A small servo turns the rudder of a light aircraft through a level rod. We need the lever on the rudder.

Take the hinge line as origin, x aft along the rudder, y to the right.

- Hinge: carbon tube Ø3, painted, bonded to the rudder and turning with it.
- Rudder: a foam wedge, 5.2 thick at the hinge and 3.1 at its trailing edge, 26 behind. It can be slotted from the front.
- Rod: joined by a ball link with an M2 screw parallel to the hinge, on the left side. The ball's centre stands 3 off the face of our lever. The servo's own lever is 14 long, and the rudder must turn as far as the servo does, ±25°.
- The servo stalls at 0.35 N m.

It works outdoors, in the wet, and must stay free of slop. 400 a year.

Equal angles need equal levers, so the ball's hole lies 14 mm from the hinge, square to the rudder. At stall the rod pulls 0.35 N m / 14 mm = 25 N.

The arm is 6.2 wide and 1.5 thick. Where it leaves the tongue, 11.4 mm from the ball, it sees 285 N mm / 9.6 mm³ = 30 MPa. The ball's centre lies 3.75 mm from the middle of the plate, so the rod also twists the arm: 25 N × 3.75 mm = 94 N mm, or 94 / (0.283 × 6.2 × 1.5²) = 24 MPa of shear. Even simply added, the two make 54 MPa, about half of what phenolic laminate stands in bending (100 MPa). It bears that, takes a thin section without creeping loose under the screw, and bonds well. It is cut by laser as one flat outline and painted against damp.

Foam alone would crush under the lever. So the horn has two holds: an eye, bored 3.25 over the painted tube and bonded to it, and a tongue that runs 14 mm back into the rudder. The tongue narrows from 5.2 to 3.4, so its rear end stays below the foam's surface. The screw's hole is 2.2 for M2.

The part in FreeCAD (millimetres):

```python
"""Rudder horn."""

import FreeCAD as App
import Part
from FreeCAD import Vector

TAIL_EDGE = 5.2
LUG_T = 1.5
HORN_HOLE = 3.25
ARM_LONG = 14

pin = Vector(0, -ARM_LONG, 0)
tongue = 14
r = 6.2 / 2

# Arm with round ends
arm = Part.Wire([
    Part.Arc(Vector(r, 0, 0), Vector(0, r, 0), Vector(-r, 0, 0)).toShape(),
    Part.LineSegment(Vector(-r, 0, 0), pin + Vector(-r, 0, 0)).toShape(),
    Part.Arc(pin + Vector(-r, 0, 0), pin + Vector(0, -r, 0), pin + Vector(r, 0, 0)).toShape(),
    Part.LineSegment(pin + Vector(r, 0, 0), Vector(r, 0, 0)).toShape(),
])
plate = Part.Face(arm).extrude(Vector(0, 0, LUG_T))

# Tapered tongue
outline = Part.makePolygon([
    Vector(0, -TAIL_EDGE / 2, 0),
    Vector(tongue, -1.7, 0),
    Vector(tongue, 1.7, 0),
    Vector(0, TAIL_EDGE / 2, 0),
    Vector(-1, 0, 0),
    Vector(0, -TAIL_EDGE / 2, 0),
])
plate = plate.fuse(Part.Face(outline).extrude(Vector(0, 0, LUG_T)))

# Holes
plate = plate.cut(Part.makeCylinder(HORN_HOLE / 2, LUG_T))
plate = plate.cut(Part.makeCylinder(2.2 / 2, LUG_T, pin))

result = plate.removeSplitter()
Part.show(result)
```
